- Job: in a robot's shoulder drive, hold the outer ring of the output bearing firmly in its housing. That ring is split, so it must be squeezed along the axis.
- Heights are from the drive's output face.
- Bearing: 30 × 55 × 10 mm, from 4 to 14 mm, against a shoulder at 4 mm.
- Housing: 58 mm bore from 13.8 mm, so that the bearing stands 0.2 mm proud of the step, ending in a flat face at 22 mm.
- Gear ring: lies on that face and is pulled down by six M3 bolts on a 67 mm circle.
- Gear cup: 50.8 mm across, turns inside at joint speed from 14 mm upwards and flexes slightly. Nothing may touch it.
- Load: an outstretched arm tilts the bearing with about 29 N·m.
- Grease is present. 80 a year.

The gear ring's bolts already press towards the bearing, so a plain ring between the two can do the clamping with no screws of its own.

The space from bearing to gear ring is 8.00 mm with a bearing of full width. I make the ring 0.05 mm longer than the space. This nip means that the bolts load the split bearing ring before the housing face can take their force. One fixed length can't ensure it: bearing rings may be about 0.1 mm narrower, and 8.05 mm would then leave the split ring 0.05 mm loose. So each ring is turned 8.3 mm long first, then faced to 0.05 mm more than the space measured in its own drive, with the bearing pressed home. The model below shows the ring after facing, for a bearing of full width: 8.05 mm long. The turner is given 8.3 mm instead.

The outside is 57.9 mm, which drops into the 58 mm bore. The inside is 52.3 mm and leaves 0.75 mm all round the flexing cup. That gives a wall of 2.8 mm, which still reaches in over the edge of the 55 mm bearing ring.

It is turned from 7075-T6, with its length faced to suit its drive. The corners are chamfered by 0.4 mm, those of the faced end after facing.

The part in FreeCAD (millimetres):

```python
"""Shoulder bearing spacer."""

import FreeCAD as App
import Part
from FreeCAD import Vector

LEAD_IN = 0.4  # chamfer of seats and turned edges
NIP = 0.05  # the spacer is turned 8.3 long, then faced to this much over the space measured in its drive; drawn faced, for a bearing of full width
CUP_GAP = 0.75

# The sizes of the shoulder's joint module
bearing = (30, 55, 10)
standoff = 0
spacer_d = 58
cup_d = 50.8
reducer_l = 14
teeth_w = 6
bearing_z = 4
bearing_end = bearing_z + bearing[2]
reducer_z = bearing_end + standoff
reducer_end = reducer_z + reducer_l
ring_z = reducer_end - teeth_w


def bearing_spacer():
    """The bolts through the circular spline press it on the bearing's outer ring, round the cup."""
    outer, cup, face = (spacer_d - 0.1) / 2, cup_d / 2 + CUP_GAP, bearing_end - NIP
    base, length = Vector(0, 0, face), ring_z - face
    ring = Part.makeCylinder(outer, length, base).cut(Part.makeCylinder(cup, length, base))
    turned_edges = [e for e in ring.Edges if isinstance(e.Curve, Part.Circle)]
    return ring.makeChamfer(LEAD_IN, turned_edges)


result = bearing_spacer()
Part.show(result)
```
